An excavator's tiltrotator swings under its hitch on two pins in line. This part is the bearing between one pin and the hitch's ear.

- Pin: ground to 44.95 mm, greased through a hole at the ear's middle.
- Ear: steel, outer radius 45 mm, 40 mm thick, faced down to 36 mm where the washers bear. Its seat can be bored to suit, up to 56 mm.
- The ear stands in a fork 44.4 mm wide, with a loose washer 4 mm thick on each side. The washers need something to centre them other than the pin.
- Load: 75 kN radial. Motion: 40° each way at 29°/s.
- Mud and rain; workshops must be able to press it out and renew it.
- 800 a year.

Slow rocking under a high load, with grease and some dirt, suits phosphor bronze on a ground pin. The bush is turned from tube in one chucking, so bore and outside run true to each other.

I take a seat of 53 mm, which gives a wall of 4 mm and leaves 18.5 mm of ear around it. The outside is 53.07 for the press fit. The bore is turned to 45.12; pressing closes it by about 0.07, which leaves 0.10 on the pin for grease.

It is 43 mm long, so each end stands 3.5 mm out of the faced ear. There it carries the washer, and stays 0.5 mm below the washer's outer face, so the fork never rubs on the bush. The pressure is 75,000 / (45 × 42) = 40 MPa. Chamfers of 0.5 lead it into the seat and the pin into the bore.

CAD program (FreeCAD, mm):

```python
"""Tilt bush."""

import FreeCAD as App
import Part
from FreeCAD import Vector

SLIP = 0.05  # on the bore, for a sliding fit; the pin is ground under 45 by as much again
PRESS = 0.07  # on a bush, for a press fit; its bore closes by as much
HITCH_END_T = 40
TILT_PIN_D = 45
TILT_BUSH_D = 53
TILT_BUSH_PROUD = 1.5


def bush(outside, inside, length):
    ro, ri, c = outside / 2, inside / 2, 0.5
    # half section in the XZ plane, with the bevels of the rims drawn in
    section = Part.makePolygon([
        Vector(ri + c, 0, 0),
        Vector(ro - c, 0, 0),
        Vector(ro, 0, c),
        Vector(ro, 0, length - c),
        Vector(ro - c, 0, length),
        Vector(ri + c, 0, length),
        Vector(ri, 0, length - c),
        Vector(ri, 0, c),
        Vector(ri + c, 0, 0),
    ])
    return Part.Face(section).revolve(Vector(0, 0, 0), Vector(0, 0, 1), 360)


def pressed_bush(seat, journal, length):
    return bush(seat + PRESS, journal + SLIP + PRESS, length)


def make_tilt_bush():  # its ends stand out and carry the washers
    return pressed_bush(TILT_BUSH_D, TILT_PIN_D, HITCH_END_T + 2 * TILT_BUSH_PROUD)


result = make_tilt_bush()
Part.show(result)
```
